- Holds the motor end of a long fan beside a transformer's lower frame tube. Datum: x = 0 at the transformer's middle, y = 0 on the line of the fan's feet.
- Tube: its flat underside lies above the arm, from x = -160 to -210. One M8 bolt at x = -185, y = -7.
- Fan: stands on the arm, level with the tube's underside, and reaches out to x = -360. M6 bolts from below at x = -242 and -350.
- A plastic conduit, 16 across, passes upright at x = -223, y = -12, and is fitted before the arm.
- A cable clip is screwed on from below with an M5 x 8 at x = -168, y = 7; the fan's cable is tied on near x = -312.
- Load: 27 N of fan, or 200 N at x = -290 when someone leans on it.
- 300 a year.

Fan and tube sit at one level, so a flat strip under both is all it takes: 200 long, 40 wide, 6 thick, laser-cut with no bends.

A hole won't do for the conduit: 18 wide and centred 12 off the arm's middle, it would reach out to 21 and break through the edge, which is at 20. I cut a notch 18 wide in from the edge, with a round end, which gives the 16 conduit 1 mm all round. It leaves 23 of the 40 width. With 200 N on the fan the notch sees 200 x 67 / 138 mm³ = 97 MPa, and the section at the M8 hole 200 x 105 / 186 mm³ = 113 MPa. S355 takes both easily.

The holes are 9 for the tube's bolt and 6.6 for the fan's feet, with one of 6 for a cable tie. The clip's M5 is tapped straight into the plate, since 6 mm gives the short screw enough thread and saves a nut under the tube.

The part in OpenSCAD (millimetres):

```openscad
// Notched fan arm.

$fn = 96;

TUBE_W = 50;
CLAMP_X = 185;
CLAMP_IN = CLAMP_X - TUBE_W / 2;
LASH_HOLE = 6;
FAN_X = 290;
FAN_OUT = 70;
ARM_T = 6;
ARM_W = 40;
ARM_Y = 613;
ARM_BOLT_Y = 620;
FAN_SCREW_XS = [FAN_X - 48, FAN_X + 60];
ARM_LASH_X = 312;  // the fan cables are tied on under the motors
ARM_LASH_Y = 624;
RISER_X = -223;
RISER_Y = -625;
CONDUIT_D = 16;
CROSS_Y = -622;
P_CLIP_X = 168;
P_CLIP_REACH = 16;
CLEARANCE = [[4, 4.5], [5, 5.5], [6, 6.6], [8, 9], [10, 11], [12, 13.5], [16, 17.5]];
ARM_HOLES = concat(
    [[lookup(8, CLEARANCE), -CLAMP_X, ARM_Y - ARM_BOLT_Y],
     [LASH_HOLE, -ARM_LASH_X, ARM_Y - ARM_LASH_Y]],
    [for (x = FAN_SCREW_XS) [lookup(6, CLEARANCE), -x, 0]]
);  // across, x, y
ARM_TAPS = [[5, -P_CLIP_X, ARM_Y + CROSS_Y + P_CLIP_REACH]];
notched = true;

module rounded_rectangle(size, r) {
    offset(r = r)
        square([size.x - 2 * r, size.y - 2 * r], center = true);
}

// upright slot, length between the centres of its ends
module slot(length, d) {
    hull()
        for (y = [-length / 2, length / 2])
            translate([0, y])
                circle(d = d);
}

linear_extrude(height = ARM_T, center = true)
    difference() {
        translate([-(CLAMP_IN + FAN_X + FAN_OUT) / 2, 0])
            rounded_rectangle([FAN_X + FAN_OUT - CLAMP_IN, ARM_W], 3);

        for (h = concat(ARM_HOLES, ARM_TAPS))
            translate([h[1], h[2]])
                circle(d = h[0]);

        if (notched)
            translate([RISER_X, ARM_Y + RISER_Y - ARM_W / 2])
                slot(ARM_W, CONDUIT_D + 2);
    }
```
